A camera dolly runs on two parallel floor rails that crews carry in and lay by hand; this is one 1500 mm length of rail, 720 a year. The running surface is 45 mm round, and urethane wheels press on it 45° to each side of the top. Measured from one end, supports with round saddles stand at 50, 750 and 1450 mm, each pulling the rail down with one M6 screw from below. Lengths butt end to end and are lined up by a plug inside the joint. The worst load is 300 N from one set of wheels midway between supports, where sag should stay under 0.3 mm. One length should weigh less than 6 kg, and it lives indoors with frequent handling.

The outside is fixed at 45 mm, so the wall is what I can choose. A solid bar would weigh 18.7 kg. A 3 mm wall gives 4.7 kg and leaves a bore for the joint plug.

Over the 700 mm between supports, 300 N gives 300 × 700 / 4 = 52.5 N·m. With a section modulus of 3,900 mm³ that is 13 MPa, and the sag is about 0.12 mm. Mild steel S235 is ample, and it stands up to wheels and handling.

The tube is sawn to length and drilled in a jig, so that every length fits every set of supports. Three 9 mm holes on the underside take M6 blind rivet nuts, since a 3 mm wall is too thin for a good M6 thread. There they are clear of the wheel tracks. Powder coating protects the steel.

The model, in FreeCAD:

```python
"""Rail."""

import FreeCAD as App
import Part
from FreeCAD import Vector

SECTION = 1500
RAIL_D = 45
RAIL_WALL = 3
TIE_INSET = 50
RIVET_NUT_HOLE = 9
RAIL_FIXINGS = (TIE_INSET, SECTION / 2, SECTION - TIE_INSET)


def make_rail():
    along = Vector(0, 1, 0)
    outside = Part.makeCylinder(RAIL_D / 2, SECTION, Vector(0, 0, 0), along)
    inside = Part.makeCylinder(RAIL_D / 2 - RAIL_WALL, SECTION, Vector(0, 0, 0), along)
    rail = outside.cut(inside)
    holes = [
        Part.makeCylinder(RIVET_NUT_HOLE / 2, 3 * RAIL_WALL, Vector(0, y, -RAIL_D / 2 - RAIL_WALL))
        for y in RAIL_FIXINGS
    ]
    return rail.cut(holes)


result = make_rail()
Part.show(result)
```
